This carrier joins a robot's screen, computer and neck bracket inside the head. Datum: screen centre, seen from the front; x right, z up, in mm.

- Display: 165 x 100, its back 2 mm ahead of the carrier and pressed forward through a foam pad. Its ribbon socket, 18 x 4 at (−68, −40), stands 5 mm out.
- Front shell: bosses for 2.9 mm screws at (±52, ±57).
- Neck bracket: M3 screws at (±20, −7) and (±20, 19), 4 mm behind the carrier.
- Computer: M2.5 holes at x = −92.5 and −43.5, z = −26.5 and 31.5, also 4 mm behind. It gives off 4 W near (−64, −1).
- Neck fork: 53 wide; it swings into the carrier's plane near z = −32.

A guest may shove the screen with 30 N at z = 45. The room reaches 35 °C. Annual quantity: 60.

Everything here bolts to one plane, and the computer needs somewhere to lose its heat. A flat aluminium plate does both. I use 2 mm of 5052-H32, laser-cut, with no bends.

The shove bends the plate above the upper bracket screws, over 26 mm. If only a 40 mm wide strip carried it, the stress would be 30 x 26 / 26.7 = 29 MPa, well below yield.

The plate is 170 x 100 mm, so it backs the foam pad nearly all round. It widens on the left to carry the computer, and narrow ears reach the four shell bosses. Holes of 4.2 mm take clinched standoffs for bracket and computer, so no nuts are needed behind the display. The plate is solid in front of the processor, where a thermal pad can bridge the 4 mm.

A 64 x 26 mm window lets the neck fork swing in, and a 24 x 8 mm slot clears the ribbon socket. A third window lies on the right.

The model, in FreeCAD:

```python
"""Display frame."""

import FreeCAD as App
import Part
from FreeCAD import Vector

SIDES = (-1, 1)
M3_CLEAR = 3.4
STANDOFF_HOLE = 4.2
TILT_RIM_T = 0.8
YOKE_OUT = 26.5
PIVOT_X = YOKE_OUT + TILT_RIM_T  # shoulder of the pivot that joins neck fork and bracket
PIVOT_COLLAR_T = 0.7
PIVOT_T = 4
BRACKET_X = PIVOT_X + PIVOT_COLLAR_T + PIVOT_T
BRACKET_SCREWS = [(s * 20, z) for s in SIDES for z in (-7, 19)]
LCD_W = 165
LCD_H = 100
FRAME_T = 2
FRAME_RIM = 5
FRAME_SCREWS = [(a * 52, b * 57) for a in SIDES for b in SIDES]
PI_W = 56
PI_X = -96
PI_Z = -30
PI_HOLES = [(x, y) for x in (3.5, 61.5) for y in (3.5, 52.5)]  # Raspberry Pi HAT pattern, 58 x 49
HAT_L = 65
LCD_SOCKET_Z = -40


def arc_face(centres, radius):
    """Face bounded by equal arcs about the centres, counterclockwise from +x, joined by lines."""
    step = 360 / len(centres)
    arcs = [
        Part.makeCircle(radius, Vector(x, y, 0), Vector(0, 0, 1), i * step, (i + 1) * step)
        for i, (x, y) in enumerate(centres)
    ]
    edges = []
    for arc, following in zip(arcs, arcs[1:] + arcs[:1]):
        edges += [arc, Part.makeLine(arc.Vertexes[-1].Point, following.Vertexes[0].Point)]
    return Part.Face(Part.Wire(edges))


def rounded_rectangle(x, y, width, height, radius):
    """Rounded rectangle with its low corner at (x, y)."""
    x0, x1 = x + radius, x + width - radius
    y0, y1 = y + radius, y + height - radius
    return arc_face([(x1, y1), (x0, y1), (x0, y0), (x1, y0)], radius)


def circle(x, y, radius):
    return Part.Face(Part.Wire(Part.makeCircle(radius, Vector(x, y, 0))))


def frame_outline():
    """The display frame as (x, z) of the head."""
    screw_x, screw_z = FRAME_SCREWS[-1]
    plates = [
        rounded_rectangle(-(LCD_W + 5) / 2, -LCD_H / 2, LCD_W + 5, LCD_H, 3),
        rounded_rectangle(PI_X - 3, PI_Z - 3, PI_W, HAT_L + 6, 4),
    ]
    plates += [arc_face([(s * screw_x, screw_z), (s * screw_x, -screw_z)], 6) for s in SIDES]
    openings = [
        # the yoke swings into this window
        rounded_rectangle(-BRACKET_X, -LCD_H / 2 + FRAME_RIM, 2 * BRACKET_X, 26, 4),
        rounded_rectangle(PI_X + PI_W / 2 - 12, LCD_SOCKET_Z - 4, 24, 8, 2),
        rounded_rectangle(screw_x - 12, 2 - 26, 24, 52, 4),
    ]
    openings += [circle(x, z, M3_CLEAR / 2) for x, z in FRAME_SCREWS]
    standoffs = BRACKET_SCREWS + [(PI_X + y, PI_Z + x) for x, y in PI_HOLES]
    openings += [circle(x, z, STANDOFF_HOLE / 2) for x, z in standoffs]
    return plates, openings


plates, openings = [
    [face.extrude(Vector(0, 0, FRAME_T)) for face in faces] for faces in frame_outline()
]
frame = plates[0].multiFuse(plates[1:]).removeSplitter()
frame = frame.cut(openings).removeSplitter()

result = frame
Part.show(result)
```
